Cables pass through the middle of a robot's forearm drive, whose hollow shaft spins round them. This part keeps them off it.

Distances are from the floor of the rear seat, along the axis:
- Rear: a 10 mm deep seat in a fixed cover, bored to suit.
- Front: a plastic bearing bush, also bored to suit, from 259 mm to a shoulder at 274.2 mm. It turns ±180° about the part.
- Between them: the spinning shaft, bore 36 mm, up to 2,500 rpm. It must not be touched.
- Inside: an 18 mm torch cable centred 6.2 mm to one side; leads of 9 and 8 mm centred 9.2 mm to the other and 5.5 mm up and down; a 30 mm wide divider between.
- Quantity: 400 a year.

The cables set the bore and the shaft sets the outside. The 9 mm lead reaches √(9.2² + 5.5²) + 4.5 = 15.2 mm from the axis, so a 30 mm bore is too small. A tube of 34 × 1 mm gives 32 mm inside and leaves 1 mm all round to the shaft.

Drawn 6061-T6 tube is bought to size, straight and smooth, so the part is only sawn to length and deburred. Both ends are deburred inside and out, since a burr would cut the cables or score the bush.

It stands still, bonded at the rear and guided at the front, so the cables never meet a fast surface. At 273.2 mm it ends 1 mm short of the bush's shoulder, so the two do not rub end to end.

The part in OpenSCAD (millimetres):

```openscad
// J4 liner, drawn along z. The floor of its rear seat is at z = 2.8, not at the origin.

$fn = 96;

eps = 0.01;

unit_top = 25;
gasket_t = 1.2;
gear_case_x = 14;
j4_seat_x = 237;
j4_out_x = j4_seat_x + unit_top;
gear_cover_x = gear_case_x - gasket_t;
liner_seat = 10;
liner_journal = 14;

// diameter, wall, from, to
d = 34;
wall = 1;
z0 = gear_cover_x - liner_seat;
z1 = j4_out_x + liner_journal;

translate([0, 0, z0])
    difference() {
        cylinder(h = z1 - z0, d = d);
        translate([0, 0, -eps])
            cylinder(h = z1 - z0 + 2 * eps, d = d - 2 * wall);
    }
```
